- For a robot with four driven wheels, one disc in each: 120 a year.
- The disc carries the torque from a planetary reducer in the middle of a wheel to the wheel's drum around it.
- Datum: the wheel's axis and the outer face of the steel plate on the drum's end, on which the disc rests. The reducer's output face is flush with it.
- Output: a 16 mm pilot, and four M5 threads on a 30 mm circle.
- Drum: six M4 threads on a 114 mm circle, reached through that plate. One lies at the same angle as one of the M5 threads.
- A cap covers the disc: 128 mm across inside at the drum, 9 mm deep in the middle.
- Torque: 10.6 N m steady and 29 N m at peak, both ways.
- Drum and output each run in their own bearings, never quite in line. The wheel carries up to about 800 N, and as little of it as possible should reach the reducer.

The disc must be stiff in rotation and give way when drum and output tilt: a thin flat sheet does both. In its own plane it is stiff in every direction, so the drum's own bearings must hold the radial load. It is laser-cut from 2.5 mm 5052-H32 and anodised.

Six 28 mm openings on a 39 mm radius leave spokes 11 mm wide at their narrowest. At 29 N m each spoke carries 29 / (6 × 0.034) = 142 N there, which is 5.2 N/mm² in shear. So the torque needs little metal, and the thin spokes can bend out of plane when drum and reducer are slightly out of line.

The bore is 16.2 mm on the 16 mm pilot, and the screw holes are 5.5 and 4.5 mm, so the disc settles before it is tightened. Its 125 mm outside takes in the six drum screws and stays inside the 128 mm cap.

CAD program (FreeCAD, mm):

```python
"""Drive disc. Takes the reducer's torque to the drum, and is thin so that it gives way when the two tilt; the drum's own bearings must hold the radial load."""

import math

import FreeCAD as App
import Part
from FreeCAD import Vector

CLEAR = {2.5: 2.9, 3: 3.4, 4: 4.5, 5: 5.5, 6: 6.6, 8: 9}
DRUM_D = 124
DRUM_SCREWS, DRUM_CIRCLE = 6, 57
DISC_T = 2.5
OUTPUT_CIRCLE = 15
OUTPUT_PILOT = 16


def polar_holes(radius, circle, count, start=0):
    holes = []
    for i in range(count):
        a = math.radians(start + i * 360 / count)
        pos = Vector(circle * math.cos(a), circle * math.sin(a), -1)
        holes.append(Part.makeCylinder(radius, DISC_T + 2, pos))
    return holes


disc = Part.makeCylinder(DRUM_D / 2 + 0.5, DISC_T)
holes = [Part.makeCylinder(OUTPUT_PILOT / 2 + 0.1, DISC_T + 2, Vector(0, 0, -1))]
holes += polar_holes(CLEAR[4] / 2, DRUM_CIRCLE, DRUM_SCREWS)
holes += polar_holes(CLEAR[5] / 2, OUTPUT_CIRCLE, 4)
holes += polar_holes(14, 39, DRUM_SCREWS, 30)
disc = disc.cut(holes)

result = disc
Part.show(result)
```
